- Job: drive the roll of a camera head from a small gear motor.
- Mating gear: 56 teeth, module 0.8, 20 degree pressure angle, brass, 6 mm wide, centre distance 31.2 mm.
- Datum: the motor's mounting face, z = 0. The gear lies from z = 2.1 to 8.1.
- Shaft: 2.98 mm with a flat 0.49 deep. A bearing carries its end beyond the pinion.
- Room: z = 2 to 8.8, and 21 mm across between the legs of that bearing's bridge.
- Load: a clutch on the head slips at 1.5 N m, which is 0.59 N m here. About 13 rpm, both ways, in a dry, closed room.
- Need: 200 a year.

The centre distance leaves 22 teeth, enough to avoid undercut. The tips are 19.2 mm across and pass the bridge's legs by 0.9 mm.

At slip the tooth force is 0.59 / 0.0088 = 67 N. The pinion is 5 mm wide, from z = 3.5 to 8.5, and meets the gear over 4.6 mm, so the tooth root sees about 55 MPa. At 13 rpm free-cutting brass carries that without hardening. It also turns, broaches and hobs quickly.

The shaft is the tighter spot. On the flat alone, 0.59 N m would press the brass with nearly 300 MPa at the edge. The D-shaped bore is therefore 3.04 mm, which leaves a film's thickness for retaining compound, and this takes most of the torque. The teeth are thinned by 0.06 mm, so that they don't bind.

The model, in build123d:

```python
"""Roll pinion. Here z runs towards the motor, whose mounting face lies at z = 16."""

import math
from functools import cache
from build123d import *

ROLL_M = 0.8
ROLL_TEETH = (22, 56)
ROLL_PINION_X = (7.5, 12.5)
ROLL_PINION_BORE = (3.04, 0.5)  # diameter, depth of the flat
X, Y, Z = Vector(1, 0, 0), Vector(0, 1, 0), Vector(0, 0, 1)
WAY = {"x": X, "y": Y, "z": Z}
CUT, KEEP = Mode.SUBTRACT, Mode.INTERSECT


def across(axis, at):
    return {"x": Plane.YZ.offset(at), "y": Plane.XZ.offset(-at), "z": Plane.XY.offset(at)}[axis]


def prism(sketch, axis, start, end, mode=Mode.ADD):
    extrude(across(axis, min(start, end)) * sketch, amount=abs(end - start), dir=WAY[axis], mode=mode)


def outline(points, radius=0):
    with BuildSketch() as shape:
        area = sum(a[0] * b[1] - a[1] * b[0] for a, b in zip(points, [*points[1:], points[0]]))
        Polygon(*(points if area > 0 else points[::-1]), align=None)
        if radius:
            fillet(shape.vertices(), radius)
    return shape.sketch


def panel(u0, u1, v0, v1, radius=0):
    return outline([(u0, v0), (u1, v0), (u1, v1), (u0, v1)], radius)


def discs(points, d):
    with BuildSketch() as shape:
        with Locations(*points):
            Circle(d / 2)
    return shape.sketch


def corners(sketch):
    """The sketch's vertices at which two edges meet at an angle."""
    found = []
    for v in sketch.vertices():
        ways = [e % end for e in sketch.edges() for end in (0, 1) if (e @ end - Vector(v)).length < 1e-5]
        if len(ways) == 2 and ways[0].cross(ways[1]).length > 0.02:
            found.append(v)
    return found


def blend(parts, radius, less=(), within=None):
    """Sketches joined, others taken away, and every corner rounded."""
    with BuildSketch() as shape:
        for part in parts:
            add(part)
        for part in less:
            add(part, mode=CUT)
        if within:
            add(within, mode=KEEP)
        if radius:
            fillet(corners(shape.sketch_local), radius)
    return shape.sketch


def polar(r, degrees):
    return r * math.cos(math.radians(degrees)), r * math.sin(math.radians(degrees))


def flatted(d, flat):
    """A round section with one flat on its +x side."""
    return blend([discs([(0, 0)], d)], 0, within=panel(-d, d / 2 - flat, -d, d))


def flank(module, teeth, backlash):
    """(radius, half angle of the tooth in radians) up a 20 degree involute flank."""
    r = module * teeth / 2
    base = r * math.cos(math.radians(20))
    involute = lambda q: math.tan(math.acos(base / q)) - math.acos(base / q)
    half = (math.pi * module / 2 - backlash) / (2 * r) + involute(r)
    return [(q, half - involute(max(q, base))) for q in (r - 1.25 * module, max(base, r - 0.9 * module), r - 0.1 * module, r + module)]


def teeth_outline(module, teeth, backlash):
    """A spur gear with a tooth on +x."""
    side = flank(module, teeth, backlash)
    pitch, foot = 2 * math.pi / teeth, 0.2 * module / side[0][0]
    side[0] = (side[0][0], side[0][1] + foot)
    with BuildSketch() as gear:
        with BuildLine():
            for k in range(teeth):
                rise, fall = ([polar(r, math.degrees(k * pitch + way * a)) for r, a in side] for way in (-1, 1))
                Line(rise[0], rise[1])
                ThreePointArc(*rise[1:])
                Line(rise[3], fall[3])
                ThreePointArc(*fall[:0:-1])
                Polyline(fall[1], fall[0], polar(side[0][0], math.degrees((k + 1) * pitch - side[0][1])))
        make_face()
    return gear.sketch


@cache
def make_roll_pinion():
    with BuildPart() as pinion:
        prism(teeth_outline(ROLL_M, ROLL_TEETH[0], 0.06), "z", *ROLL_PINION_X)
        prism(flatted(*ROLL_PINION_BORE), "z", *ROLL_PINION_X, CUT)
    return pinion.part


result = make_roll_pinion()
```
